We need the arm that hangs a spray nozzle under the right rear boom of a drone. Origin: where boom axis and rotor axis cross; x outward along the boom, z up.

Above, it meets a collar's stem: x = -75 to -57, y = ±11, z = -27 to -50. M4 threads open on its +y face at x = -66, z = -32.5 and -44.5.

Below, it meets a block on the nozzle: x = -48 to -24, y = ±11, z = -132 to -161. M4 bolts cross this at x = -42.5, z = -137.5 and -155. Beside the block a dome 31 mm across stands at x = -13, up to z = -150. A hose fitting 13 mm wide stands on the block at x = -32, up to z = -121.

An 8 mm hose and a 4 mm lead come from the -y side and need shelter on their way down.

It must survive a 50 N knock at z = -230, fertiliser and washing. 500 a year.

Hose and lead want a way in from the side, and a knock wants stiffness both ways. A channel gives both: a web on the +y side and two flanges, open toward -y. It slips over the stem and the block, so its flanges help to stop it turning on the screws.

I mould it in PA6-GF30, which is stiff and doesn't corrode. The wall is 3 mm throughout. The flanges lean 1 degree, and both ends 4 degrees where the mould shuts. Where flanges meet web, the radius is 1.5 mm inside and 3 mm outside, which keeps the wall nearly even and eases the corner.

The channel runs outward and down from the collar, and widens below to take the hose fitting. Its lower end steps over the dome with 1 mm to spare. Four 4.5 mm holes in the web take the screws and bolts. I estimate 50 MPa beside the collar under the 50 N knock, still to be tested.

CAD program (FreeCAD, mm):

```python
"""Right bracket."""

import math
import FreeCAD as App
import Part
from FreeCAD import Vector

COLLAR_X = -66
STEM_X = 18
STEM_W = 22
STEM_TOP = -27
STEM_SCREW_ZS = (-32.5, -44.5)
BRACKET_WALL = 3
BRACKET_PLAY = 0.2
BRACKET_RAKE = 23
BRACKET_ROOT_R, BRACKET_EDGE_R = 1.5, 3  # inside and outside, where the flanges meet the web
TENON_XS = (-48, -24)
TENON_BOLT_X = -42.5
TENON_BOLT_ZS = (-137.5, -155)
BRACKET_TOE = -27
DOME_TOP = -150
LUG_TOP = -161
SHUT_DRAFT = 4  # of a moulding's open edges, where the mould's halves shut on each other
CLEARANCE = {3: 3.4, 4: 4.5, 5: 5.5, 6: 6.6}


def tan(angle):
    return math.tan(math.radians(angle))


def outline(corners, y, inset=0):
    """A closed run of points at y through counterclockwise corners (x, z), with every side moved in by inset."""
    points = [Vector(x, y, z) for x, z in corners]
    normals = [Vector(a.z - b.z, 0, b.x - a.x).normalize() for a, b in zip(points, points[1:] + points[:1])]
    moved = [p + (m + n) * (inset / (1 + m.dot(n))) for p, m, n in zip(points, normals[-1:] + normals[:-1], normals)]
    return moved + moved[:1]


def prism(corners, start, end, taper):
    """Corners (x, z) extruded from one y to another, with the sides leaning in by taper."""
    base = outline(corners, start)
    tip = outline(corners, end, abs(end - start) * tan(taper))
    sides = [[a, b, d, c, a] for a, b, c, d in zip(base, base[1:], tip, tip[1:])]
    shell = Part.makeShell([Part.Face(Part.makePolygon(points)) for points in [base, tip, *sides]])
    if shell.Volume < 0:
        shell.reverse()
    return Part.makeSolid(shell)


def rod(start, along, d, length):
    return Part.makeCylinder(d / 2, length, Vector(*start), Vector(*along))


def bracket_line(wall):
    """The bracket's two flanges from the side, or a wall inside them, as x and z; they run past both open ends."""
    out, top, low = BRACKET_PLAY + BRACKET_WALL + 0.4 - wall, STEM_TOP + 9, LUG_TOP - 9
    near, far, heel = COLLAR_X - STEM_X / 2 - out, COLLAR_X + STEM_X / 2 + out, TENON_XS[0] - out
    return [(near, top), (near, -49), (near - 1, -51), (near - 1, -55 + 0.3 * wall), (-60.5 + 1.1 * wall, -92), (heel, -125), (heel, low),
            (9 - 1.1 * wall, low), (-29 - 1.15 * wall, -92), (far, -51 - 0.3 * wall), (far, top)]


BRACKET_DEPTH = STEM_W / 2 + BRACKET_WALL
BRACKET_SCREWS, BRACKET_BOLTS = [(COLLAR_X, z) for z in STEM_SCREW_ZS], [(TENON_BOLT_X, z) for z in TENON_BOLT_ZS]


def bracket_body(wall, radius):
    """Drafted from the open side, and rounded where the flanges meet the web."""
    web_y = wall - BRACKET_DEPTH
    body = prism(bracket_line(wall), STEM_W / 2, web_y, 1)
    return body.makeFillet(radius, [e for e in body.Edges if abs(e.CenterOfMass.y - web_y) < 1e-4])


def bracket_room():
    return bracket_body(BRACKET_WALL, BRACKET_ROOT_R)


def bracket_span():
    """What lies between the two open ends, which lean in from the web; the lower one steps over the nozzle's dome."""
    top, low, (left, right) = STEM_TOP - BRACKET_PLAY, LUG_TOP + BRACKET_PLAY, (-110, 21)
    step = [(BRACKET_TOE, low), (BRACKET_TOE, DOME_TOP + 1), (right, DOME_TOP + 1 + (right - BRACKET_TOE) * tan(BRACKET_RAKE))]
    return prism([(left, top), (left, low), *step, (right, top)], -BRACKET_DEPTH, STEM_W / 2, SHUT_DRAFT)


def make_left_bracket():
    """A channel over the collar's stem and the head's tenon, with two screws at each, close to its flanges. Its open side, toward +Y, takes hose and lead"""
    channel = bracket_body(0, BRACKET_EDGE_R)
    channel = channel.cut(bracket_room())
    channel = channel.common(bracket_span())
    channel = channel.cut([rod((x, 0, z), (0, -1, 0), CLEARANCE[4], BRACKET_DEPTH) for x, z in BRACKET_SCREWS + BRACKET_BOLTS])
    return channel.removeSplitter()


part = make_left_bracket()

result = part.mirror(Vector(0, 0, 0), Vector(0, 1, 0))
Part.show(result)
```
